Design the shelf that carries the wire feeder behind a welding robot's elbow; the set weighs about 8 kg.

The shelf joins the rear face of a steel plate, 132 wide and 110 high, flush with its top edge. Measure back from that face, left from the middle and down from the shelf's top. Standing on top: feeder, M6 at 30 and 90 back, 32 left; conduit stand, M6 at 254 back, 11 to each side; gas valve, M4 at 184 and 208 back, 30 right; cable bracket, M4 threads at 152 and 168 back, 24 left. On the left side, 60 from the middle: lead clamp, M6 at 69 back, 46 and 72 down; feeder cover, M4 threads at 24 and 114 back, 16 down. The plate's four bolts must stay reachable from behind, under the shelf. Someone may lean on the rear end with 200 N. Length up to 300. 400 a year.

A flat shelf would bend under a hand, so I fold both sides down into gussets. It is one laser-cut blank of 4 mm S235 with two bends, 274 long and 120 wide outside.

The gussets are 104 deep for the first 65 mm, where they are welded to the plate, then slope to 26 at 175 back. There 200 N acts on a 99 mm lever, 20 N m, on a section modulus of about 1,440 mm³. That is 14 MPa. The plate stands 6 mm out at the sides and below, which gives the fillet welds a ledge. The space between the gussets is open below and behind, so a key reaches the plate's bolts.

The left gusset takes the lead clamp and the cover screws. The right one has two 12 mm holes. The M4 threads are tapped in a jig after bending, and the bracket is powder-coated once its plate is welded on.

The model, in build123d:

```python
"""Feeder bracket."""

import math
from dataclasses import dataclass
from itertools import groupby
from build123d import *

WORLD = Location()
FEEDER_SHIFT = (14, 0, 36)  # the wire line from axis 4
DRAFT = 1.5
COARSE = {3: 0.5, 4: 0.7, 5: 0.8, 6: 1, 8: 1.25, 10: 1.5, 12: 1.75}  # ISO 261 pitches
CLEARANCE = {3: 3.4, 4: 4.5, 5: 5.5, 6: 6.6, 8: 9, 10: 11, 12: 13.5, 16: 18}  # ISO 273 holes
WAYS = {"+X": (1, 0, 0), "-X": (-1, 0, 0), "+Y": (0, 1, 0), "-Y": (0, -1, 0), "+Z": (0, 0, 1), "-Z": (0, 0, -1)}
SKETCH_PLANES = {"X": Plane.YZ, "Y": Plane.XZ, "Z": Plane.XY}


def spot(up, level, at=(0, 0)):
    """The point at level along the axis of up; at holds its other two coordinates."""
    point = list(at)
    point.insert("XYZ".index(up[1]), level)
    return Vector(*point)


def frame(up, level, at=(0, 0)):
    """A place at that point, with its z along up."""
    return Plane(spot(up, level, at), x_dir=WAYS["+Y" if up[1] == "X" else "+X"], z_dir=WAYS[up]).location


def polar(radius, angle, centre=(0, 0)):
    return centre[0] + radius * math.cos(math.radians(angle)), centre[1] + radius * math.sin(math.radians(angle))


def circle(d, count, start=0, centre=(0, 0)):
    return [polar(d / 2, start + 360 * k / count, centre) for k in range(count)]


def grid(us, vs):
    return [(u, v) for u in us for v in vs]


def oblong(u0, u1, v0, v1, radius):
    return [(u0, v0, radius), (u1, v0, radius), (u1, v1, radius), (u0, v1, radius)]


def wrapped(circles):
    """The face inside a band laid anticlockwise round circles (u, v, r); a negative r is a hollow, 0 a corner."""
    spans = []
    for a, b in zip(circles, circles[1:] + circles[:1]):
        normal = math.degrees(math.atan2(b[1] - a[1], b[0] - a[0]) - math.acos((a[2] - b[2]) / math.dist(a[:2], b[:2])))
        spans.append((Vector(polar(a[2], normal, a)), Vector(polar(b[2], normal, b))))
    with BuildSketch() as sketch:
        with BuildLine():
            for (start, end), (following, _) in zip(spans, spans[1:] + spans[:1]):
                Line(start, end)
                if (following - end).length > 1e-6:
                    TangentArc(end, following, tangent=end - start)
        make_face()
    return sketch.face()


def outline(corners):
    """The face inside corners (u, v, radius), listed anticlockwise."""
    circles = []
    for before, here, after in zip(corners[-1:] + corners, corners, corners[1:] + corners[:1]):
        a, b = ((Vector(*p[:2]) - Vector(*here[:2])).normalized() for p in (before, after))
        turn = b.cross(a).Z
        centre = Vector(*here[:2]) + (a + b) * (here[2] / abs(turn))
        if not circles or math.dist(circles[-1][:2], (centre.X, centre.Y)) > 1e-6:
            circles.append((centre.X, centre.Y, math.copysign(here[2], turn)))
    return wrapped(circles)


def slab(up, start, end, shape, edge=0, draft=DRAFT):
    """An outline drawn along up from start to end, with draft, and its far edge rounded."""
    plane = SKETCH_PLANES[up[1]]
    with BuildPart() as part:
        extrude(shape if isinstance(shape, Face) else outline(shape), abs(end - start), taper=draft)
        if edge:
            fillet(max(part.faces().filter_by(Plane.XY), key=lambda face: abs(face.center().Z)).edges(), edge)
        if part.part.center().Z * plane.z_dir.dot(Vector(WAYS[up])) < 0:
            mirror(about=Plane.XY, mode=Mode.REPLACE)
    return Pos(spot(up, start)) * plane.location * part.part


def turned(profile, place=WORLD):
    """A body of revolution about z from points (diameter, z) or (diameter, z, corner radius)."""
    with BuildPart() as part:
        with BuildSketch(Plane.XZ) as sketch:
            Polygon(*[(p[0] / 2, p[1]) for p in profile], align=None)
            for d, z, radius in (p for p in profile if len(p) == 3):
                fillet(sketch.vertices().sort_by_distance((d / 2, z, 0))[0], radius)
        revolve(axis=Axis.Z)
    return part.part if place is WORLD else place * part.part


@dataclass
class Feature:
    """Cut from the side up, at each point of at, with its floor (holes: their mouth) at level."""
    name: str
    up: str
    level: float
    at: list

    def places(self, above=0):
        return [frame(self.up, self.level, p) * Pos(0, 0, above) for p in self.at]


@dataclass
class Drilled(Feature):
    d: float
    depth: float
    ream: bool = False
    over: float = 0  # metal that stands above the mouth
    flat: bool = False  # its floor is a shoulder

    def shape(self):
        return turned([(0, self.over), (0, -self.depth - point(self.d) * (not self.flat)), (self.d, -self.depth), (self.d, self.over)])


@dataclass
class Tapped(Feature):
    d: float
    depth: float

    def core(self):
        """The tap drill, and its depth."""
        return round(self.d - COARSE[self.d] + 0.01, 1), self.depth + 3 * COARSE[self.d]

    def shape(self):
        core, deep = self.core()
        return turned([(0, 0), (0, -deep - point(core)), (core, -deep), (core, -self.depth), (self.d, -self.depth), (self.d, 0)])

    def threads(self):
        return [thread(False, self.d, COARSE[self.d], a.position, b.position) for a, b in zip(self.places(), self.places(-self.depth))]


def point(d):
    """The length of a 140 degree drill point."""
    return d / 2 * math.tan(math.radians(20))


def cuts(features):
    return [place * shape for feature in features for shape in [feature.shape()] for place in feature.places()]


def thread(male, d, pitch, start, end):
    ends = [list(p) if isinstance(p, Vector) else [0, 0, p] for p in (start, end)]
    return {"male": male, "d": d, "pitch": pitch, "from": ends[0], "to": ends[1]}


BRACKET_PITCH = 16  # between a harness bracket's screws
FEEDER_PAD = -104


def plate(thickness, shape, holes=(), windows=()):
    """A flat piece on z = 0; holes are (diameter, points)."""
    with BuildPart() as part:
        with BuildSketch():
            add(shape if isinstance(shape, Face) else outline(shape))
            for d, points in holes:
                with Locations(*points):
                    Circle(d / 2, mode=Mode.SUBTRACT)
            for window in windows:
                add(outline(window), mode=Mode.SUBTRACT)
        extrude(amount=thickness)
    return part.part


def folded(t, shape, flanges, holes):
    """A plate with flanges bent up on a radius of one thickness: (start of the edge, its end, the flange's free corners along and above it)."""
    with BuildPart() as part:
        add(plate(t, shape))
        for start, end, corners in flanges:
            along = Vector(end) - Vector(start)
            edge = Plane(Vector(start), x_dir=along, z_dir=(0, 0, 1)).location
            with BuildSketch(Plane(edge * Plane.YZ.location)):
                with Locations((0, 2 * t)):
                    Circle(2 * t)
                    Circle(t, mode=Mode.SUBTRACT)
                    Rectangle(3 * t, 3 * t, align=Align.MAX, mode=Mode.INTERSECT)
            extrude(amount=along.length)
            add(edge * slab("-Y", -t, -2 * t, [(0, 2 * t, 0), (along.length, 2 * t, 0), *corners], draft=0))
        add(cuts(holes), mode=Mode.SUBTRACT)
    return part.part


SHELF, SHELF_BACK, SHELF_HALF, SHELF_THICK, BRACKET_PLATE = -96, -400, 52, 4, 8
FEEDER_SCREWS = grid((-216, -156), [32])
VALVE_AT, STAND_X, SHELF_BRACKET = (-322, -30), -380, (-286, 24)
VALVE_SCREWS, STAND_SCREWS = circle(24, 2, 0, VALVE_AT), grid([STAND_X], (-11, 11))
SHELF_SIDE = SHELF_HALF + 2 * SHELF_THICK
HOOD_SCREWS, LEAD_CLAMP, LEAD_CLAMP_PITCH = grid((-240, -150), [-112]), (-195, -155), 26  # on the left gusset
GUSSET_HOLES = [(-183, -159), (-142, -134)]  # in the right gusset
SHELF_TAPS = [Tapped("harness bracket screws", "+Z", SHELF_THICK, [(x, -y) for x, y in circle(BRACKET_PITCH, 2, 0, SHELF_BRACKET)], 4, SHELF_THICK + 2),
              Tapped("cover screws", "-Y", -SHELF_SIDE, [(x, SHELF - z) for x, z in HOOD_SCREWS], 4, SHELF_THICK + 2)]  # made after bending


def feeder_bracket_blank():
    """Lies upside down: its flanges hang under the shelf, whose top is z = 0.
    The plate's rear face is at x = -126; back is toward -x, and left toward -y."""
    end = FEEDER_PAD - FEEDER_SHIFT[0] - BRACKET_PLATE
    long = end - SHELF_BACK
    gusset = [(long, 104, 0), (long - 65, 104, 12), (long - 175, 26, 12), (0, 26, 6)]
    return folded(SHELF_THICK, oblong(SHELF_BACK, end, -SHELF_HALF, SHELF_HALF, 0),
                  [((SHELF_BACK, -SHELF_HALF), (end, -SHELF_HALF), gusset), ((end, SHELF_HALF), (SHELF_BACK, SHELF_HALF), [(long - u, v, r) for u, v, r in gusset[::-1]])],
                  [Drilled("valve screws", "+Z", SHELF_THICK, [(x, -y) for x, y in VALVE_SCREWS], CLEARANCE[4], SHELF_THICK + 1),
                   Drilled("lead clamp screws", "-Y", -SHELF_SIDE, [(x, SHELF - z) for x, z in circle(LEAD_CLAMP_PITCH, 2, 90, LEAD_CLAMP)], CLEARANCE[6], SHELF_THICK + 1),
                   Drilled("gusset holes", "+Y", SHELF_SIDE, [(x, SHELF - z) for x, z in GUSSET_HOLES], 12, SHELF_THICK + 1),
                   Drilled("feeder and stand screws", "+Z", SHELF_THICK, [(x, -y) for x, y in FEEDER_SCREWS + STAND_SCREWS], CLEARANCE[6], SHELF_THICK + 1)])


blank = feeder_bracket_blank()
rooms = []
features = SHELF_TAPS

with BuildPart() as part:
    add(blank)
    for room in rooms:
        add(room, mode=Mode.SUBTRACT)
    for _, alike in groupby(features, key=lambda feature: feature.up if isinstance(feature, Tapped) else feature):
        add(cuts(alike), mode=Mode.SUBTRACT)

result = part.part
```
